- Inner half of a split slider that joins one side of a press head to its ball screw and two guide posts.
- Datum: the screw's axis, at the slider's underside. The halves part in the plane x = 0, which holds all three axes.
- Ball nut: 40 mm body going up, flange below, M6 screws on a 51 mm circle at 45°. It must find its own place.
- Posts at y = ±150 mm, in bushes 34 mm outside and 50 mm long.
- Head plate: flat face at x = -61; M8 screws at y = ±158, z = 10 and 40; 8 mm pins at y = ±80, z = 25.
- Outer half: M8 screws at y = ±33 and ±180, z = 25.
- Load: 5 kN along the screw.
- 40 a year.

The block is 61 x 394 x 50 mm: from the split plane to the head plate, past the outer screws, and as high as the bushes. It is milled from 6061 plate and anodised.

The three half bores decide the process. They are bored whole in a wider block, before the outline is milled back to the split plane. The halves then close face to face without a gap, and the bores stay round. The bush bores are 34 mm. The nut's is 40.4 mm, so the screw isn't forced sideways.

The load acts 61 mm from the head plate, a moment of 305 N m. If the four M8 screws take all of it, the upper two see under 4 kN each, well within their preload. Their threads are 22 mm deep, because aluminium is soft. Two pins, pressed 12 mm deep, set the position. Two of the nut's M6 threads fall in this half.

CAD program (FreeCAD, mm):

```python
"""Slider block."""

import FreeCAD as App
import Part
from FreeCAD import Vector
from math import cos, radians, sin

DOWN = Vector(0, 0, -1)
RIGHT = Vector(1, 0, 0)
LEFT = Vector(-1, 0, 0)
SIDES = (-1, 1)


def ring(diameter, count, first=0):
    return [(diameter / 2 * cos(radians(first + k * 360 / count)), diameter / 2 * sin(radians(first + k * 360 / count))) for k in range(count)]


PITCH = {3: 0.5, 4: 0.7, 5: 0.8, 6: 1, 8: 1.25, 10: 1.5, 16: 2}
TAP_DRILL = {3: 2.5, 4: 3.3, 5: 4.2, 6: 5, 8: 6.8, 10: 8.5, 16: 14}
LEAD_IN = 0.5
PRESS_FIT = 0.02
DOWEL_D = 8
DOWEL_LENGTH = 24
POST_Y = 150
SLIDER = (61, 394, 50)
NUT_PLAY = 0.4  # the nut finds its own place
SLIDER_CAP_Y, SLIDER_SCREWS, SLIDER_DOWEL_Y = (-180, -33, 33, 180), [(side * 158, z) for side in SIDES for z in (10, 40)], (-80, 80)
BUSH_D = 34
NUT_D = 40
NUT_HOLES = ring(51, 4, 45)


def hole(way, points, d, depth):
    """Holes in the face that looks toward way."""
    return [Part.makeCylinder(d / 2, depth, point, way * -1) for point in points]


def cone(way, points, d, mouth):
    return [Part.makeCone(mouth / 2, d / 2, (mouth - d) / 2, point, way * -1) for point in points]


def tapped(way, points, size, depth):
    """Blind thread, drilled three pitches deeper."""
    return hole(way, points, size, depth) + hole(way, points, TAP_DRILL[size], depth + 3 * PITCH[size])


def seat(way, points, d, depth):
    """H7 bore with a lead-in."""
    return hole(way, points, d, depth) + cone(way, points, d, d + 2 * LEAD_IN)


def drilled(way, points, d, depth):
    """Blind hole that ends in the drill's point of 118 degrees."""
    tips = [Part.makeCone(d / 2, 0, 0.3 * d, point - way * depth, way * -1) for point in points]
    return hole(way, points, d, depth) + tips


def doweled(way, points, d=DOWEL_D, length=DOWEL_LENGTH):
    """Blind hole that half a dowel is pressed into."""
    bore = d - PRESS_FIT
    return drilled(way, points, bore, length / 2 + 1) + cone(way, points, bore, bore + 2 * LEAD_IN)


def slider_half(reach):
    """The halves close face to face, so that their bores stay round."""
    half = Part.makeBox(abs(reach), SLIDER[1], SLIDER[2], Vector(min(0, reach), -SLIDER[1] / 2, 0))
    cutters = hole(DOWN, [Vector(0, side * POST_Y, 0) for side in SIDES], BUSH_D, SLIDER[2])
    cutters += seat(DOWN, [Vector(0, 0, 0)], NUT_D + NUT_PLAY, SLIDER[2])
    cutters += tapped(DOWN, [Vector(x, y, 0) for x, y in NUT_HOLES if x * reach > 0], 6, 13)
    for cutter in cutters:
        half = half.cut(cutter)
    return half


piece = slider_half(-SLIDER[0])
cutters = tapped(RIGHT, [Vector(0, y, SLIDER[2] / 2) for y in SLIDER_CAP_Y], 8, 18)
cutters += tapped(LEFT, [Vector(-SLIDER[0], y, z) for y, z in SLIDER_SCREWS], 8, 22)
cutters += doweled(LEFT, [Vector(-SLIDER[0], y, SLIDER[2] / 2) for y in SLIDER_DOWEL_Y])
for cutter in cutters:
    piece = piece.cut(cutter)

result = piece.removeSplitter()
Part.show(result)
```
